This shaft takes the drive from a bevel gear to the wave generator of a robot's last axis. It runs at up to 4,500 rpm in grease and sees 0.96 N m at the motor's peak, in both directions.

From the wrist centre outward, these parts sit on it:

| Part | From | To | Bore |
|---|---|---|---|
| Bevel gear, set screws at 19 | 9.1 | 23 | 8 |
| Spacer ring | 23 | 25 | 8.1 |
| Two ball bearings, graded sleeve between | 25 | 44.5 | 8 |
| Wave generator, set screws at 48 | 46 | 56 | 6 |

Both hubs have two M3 set screws at right angles. The wave generator must also be held endwise by a washer on its outer face. It has to run true within about 0.01 mm. The bearings are fitted from the gear's end. We need 600 a year.

Everything is round and on one axis, so the shaft is turned in a collet from tempered 42CrMo4 bar, with no hardening afterwards to bend it.

It is 46.8 mm long. The bearing seat is 8.005 mm for a light press. The gear's seat is 7.97 mm, so the bearings slide over it freely. A 10.5 mm collar, 1.5 mm long, stops the outer bearing on one side and the wave generator on the other.

The 6 mm end is turned to 5.99 mm to centre the wave generator, and stops 0.2 mm short of its face. An M3 screw in the shaft's end therefore clamps the washer on the hub and not on the shaft.

Under each hub are two flats, 0.5 mm deep and at right angles. The set screws bear there, and their burrs don't jam the hub. At the thin end, counted as a 5 mm tube with a 3 mm hole, 0.96 N m gives about 45 MPa in shear, little for this steel.

CAD program (FreeCAD, mm):

```python
"""J6 shaft."""

import FreeCAD as App
import Part
from FreeCAD import Vector

FIT = 0.03
CLOSE_FIT = 0.01  # play of the shaft's thin end in the wave generator's bore, H6/h5
SMALL_PRESS = 0.01
PITCH = 0.5  # M3

CUP_WIDTH, CUP_HUB_HEIGHT = 6, 4  # strain wave component set
J6_SEAT = 56
INNER_BEARING = 25
FLAT = 0.5
JOURNAL = 8 + SMALL_PRESS / 2
END_GAP = 0.2
J6_BEARINGS_END = 44.5

START, END = 9, J6_SEAT - END_GAP
COLLAR_END = J6_SEAT - CUP_WIDTH - CUP_HUB_HEIGHT
EDGE = 0.2


def flats(d, start, end):
    """Each hub has two set screws at right angles, each on a flat."""
    floor, depth = d / 2 - FLAT, 1 + FLAT
    return [
        Part.makeBox(depth, 24, end - start, Vector(floor, -12, start)),
        Part.makeBox(24, depth, end - start, Vector(-12, floor, start)),
    ]


def end_thread(z):
    r, depth = 3 / 2, 6
    bore = Part.makeCylinder(r, depth, Vector(0, 0, z - depth))
    run_out = Part.makeCylinder(r - PITCH / 2, depth + 2 * PITCH, Vector(0, 0, z - depth - 2 * PITCH))
    return bore.fuse(run_out).removeSplitter()


r_hub = (8 - FIT) / 2
r_journal = JOURNAL / 2
r_collar = 10.5 / 2
r_end = (6 - CLOSE_FIT) / 2

# Points (radius, z) along the outside, with the outer corners chamfered, and a ramp up to the bearing's seat
contour = [
    (0, START),
    (r_hub - EDGE, START),
    (r_hub, START + EDGE),
    (r_hub, INNER_BEARING - 1),
    (r_journal, INNER_BEARING),
    (r_journal, J6_BEARINGS_END),
    (r_collar - EDGE, J6_BEARINGS_END),
    (r_collar, J6_BEARINGS_END + EDGE),
    (r_collar, COLLAR_END - EDGE),
    (r_collar - EDGE, COLLAR_END),
    (r_end, COLLAR_END),
    (r_end, END - EDGE),
    (r_end - EDGE, END),
    (0, END),
]
points = [Vector(r, 0, z) for r, z in contour]
profile = Part.Face(Part.makePolygon(points + points[:1]))
shaft = profile.revolve(Vector(0, 0, 0), Vector(0, 0, 1), 360)

for tool in (*flats(8, 6, 22), *flats(6, 46.4, 58), end_thread(END)):
    shaft = shaft.cut(tool)

result = shaft.removeSplitter()
Part.show(result)
```
